This is the last gear of a robot vacuum's brush drive, and it also couples to the roller, which owners pull out to clean. With z = 0 at the gear case's inner face and z outward along the roller's axis, the roller's 7 mm square end, with corners of 0.8, reaches in to z = 4.5. A 12 x 21 x 5 ball bearing at z 2 to 7 carries the gear; its inner ring is 14.9 mm across. An acetal idler with 16 teeth of module 0.8 and 20°, shifted outward by 0.35 of the module, turns 16 mm away, its teeth spanning z 7.5 to 13.6, and the ratio is 1.5. From z 13.6 its larger wheel reaches over the gear, and a rib of the case's cover stops the gear's end at z 13.2, about 6.5 mm from the axis. The roller runs at about 1,280 rpm with 0.07 N m, and 0.25 when it jams. Hair and dust come in at the roller's side. Yearly need: 300,000.

A ratio of 1.5 to 16 teeth gives 24 teeth, and a pitch radius of 9.6 mm. In a jam they carry 0.25 / 0.0096 = 26 N. With all of it at the tip of one tooth, 1.66 mm above a root 1.09 mm thick, that is about 40 MPa over a 5.4 mm face. Moist PA6 yields near 45 MPa, so with sharp roots, where nylon cracks first, a jam would leave little in hand. Fillets of 0.25 mm bring the stress down to about 33 MPa. They end 8.55 mm from the axis, just short of the idler's tips at 8.6 mm. PA6 also runs well against acetal.

The hub passes through the bearing, so gear and socket are one piece. It is 12.04 mm across for a light press, tapered at its end to start easily. A 14 mm shoulder meets the inner ring only and holds the teeth 0.6 mm off the bearing.

The socket is 7.3 mm square and 5.5 mm deep: loose enough to find by feel, with 1 mm beyond the roller's tip. About 1.2 mm of hub is left at its corners.

From the other end a 9 mm pocket cores the gear and leaves a 2.3 mm web, so that the middle doesn't sink. Injection moulding forms it all, parted behind the teeth.

CAD program (build123d, mm):

```python
"""Roller gear. Output gear with the roller's square socket in its hub."""

import math
from build123d import *

ADD = Mode.ADD
CUT = Mode.SUBTRACT
SIDES = (1, -1)  # left, right
O = (0, 0)
THIN = 2
DRAFT = 0.6
ROLLER_SECOND = (16, 24, 0.8)
SHIFT, BACKLASH, PRESSURE_ANGLE = 0.35, 0.2, 20
ROOT_R = 0.25  # fillets at the teeth's roots; they end short of the idler's tips
ROLLER_BEARING = (12, 21, 5)
SQUARE = 7


def rect(x0, x1, y0, y1, r=0):
    with BuildSketch() as s:
        with Locations(((x0 + x1) / 2, (y0 + y1) / 2)):
            RectangleRounded(abs(x1 - x0), abs(y1 - y0), r) if r else Rectangle(abs(x1 - x0), abs(y1 - y0))
    return s.sketch


def oblong(w, h, r=0, at=O):
    return rect(at[0] - w / 2, at[0] + w / 2, at[1] - h / 2, at[1] + h / 2, r)


def discs(d, *places):
    with BuildSketch() as s:
        with Locations(*(places or [O])):
            Circle(d / 2)
    return s.sketch


def polygon(points, r=0):
    """A polygon; r rounds all corners, a third number in a point rounds that one."""
    area = sum(a[0] * b[1] - a[1] * b[0] for a, b in zip(points, [*points[1:], points[0]]))
    with BuildSketch() as s:
        Polygon(*[p[:2] for p in (points if area > 0 else points[::-1])], align=None)
        for p in points:
            if radius := (p[2] if len(p) > 2 else r):
                fillet(s.vertices().sort_by_distance((*p[:2], 0))[0], radius)
    return s.sketch


def teeth(mesh, wheel):
    """Involute teeth of the pinion or the wheel of a mesh, one tooth on +x; the pinion takes the profile shift."""
    count, module, shift = mesh[wheel], mesh[2], -SHIFT if wheel else SHIFT
    alpha, pitch = math.radians(PRESSURE_ANGLE), count * module / 2
    base, tip, root = pitch * math.cos(alpha), pitch + module * (shift + (1 if wheel else 0.9)), pitch + module * (shift - 1.25)
    involute = lambda a: math.tan(a) - a
    half = lambda r: (math.pi / 2 + 2 * shift * math.tan(alpha) - BACKLASH / 2) / count + involute(alpha) - involute(math.acos(min(base / r, 1)))
    start = max(base, root)
    flank = (start, (start + tip) / 2, tip)
    at = lambda r, k, way: (r * math.cos(math.tau * k / count + way * half(r)), r * math.sin(math.tau * k / count + way * half(r)))
    edges = []
    for k in range(count):
        edges += [Edge.make_three_point_arc(*[at(r, k, way) for r in flank]) for way in SIDES]
        edges += [Edge.make_line(at(tip, k, -1), at(tip, k, 1)), Edge.make_line(at(root, k, 1), at(root, k + 1, -1))]
        edges += [Edge.make_line(at(root, k, way), at(start, k, way)) for way in SIDES if start > root]
    face = Face(Wire(edges))
    with BuildSketch() as s:
        add(face if face.normal_at().Z > 0 else -face)
        fillet([v for v in s.vertices() if math.hypot(v.X, v.Y) < root + 0.01], ROOT_R)
    return s.sketch


def prism(outline, base, tip, mode=ADD, angle=DRAFT, on=Plane.XY, r=0):
    """Extrudes an outline from base to tip; it narrows toward the tip by the draft angle, and r rounds the tip's edge."""
    start = on.offset(base)
    way = start.z_dir * math.copysign(1, tip - base)
    solids = []
    for face in outline.faces():
        with BuildPart() as feature:
            extrude(start * face, abs(tip - base), dir=way)
            if angle:
                draft(feature.faces().filter_by(lambda f: abs(f.normal_at().dot(way)) < 0.5), Plane(start.origin, z_dir=way), angle)
            if r:
                fillet(feature.faces().sort_by(Axis(start.origin, way))[-1].edges(), r)
        solids.append(feature.part)
    add(solids, mode=mode)


def plate(outline, base, tip, mode=ADD, on=Plane.XY):
    """Extrudes without draft: thin plates, seats and bought parts."""
    prism(outline, base, tip, mode, 0, on)


def pegs(places, d, base, tip, mode=ADD, angle=DRAFT):
    prism(discs(d, *places), base, tip, mode, angle)


def turned(profile, mode=ADD, at=O):
    """Revolves a profile of (radius, height) or (radius, height, corner radius) about a vertical axis."""
    with BuildPart() as feature:
        revolve(Plane.XZ * polygon(profile), Axis.Z)
    add(Pos(*at) * Rot(0, 0, 90) * feature.part, mode=mode)


bore, _, width = ROLLER_BEARING
with BuildPart() as p:
    plate(teeth(ROLLER_SECOND, True), THIN + width + 0.6, 13)
    turned([(0, 0), (bore / 2 - 0.3, 0), (bore / 2 + 0.02, 0.6), (bore / 2 + 0.02, THIN + width), (bore / 2 + 1, THIN + width), (bore / 2 + 1, 8), (0, 8)])
    prism(oblong(SQUARE + 0.3, SQUARE + 0.3, 0.8), 0, 5.5, CUT)
    pegs([O], 9, 13, 7.8, CUT, 3)

result = p.part
```
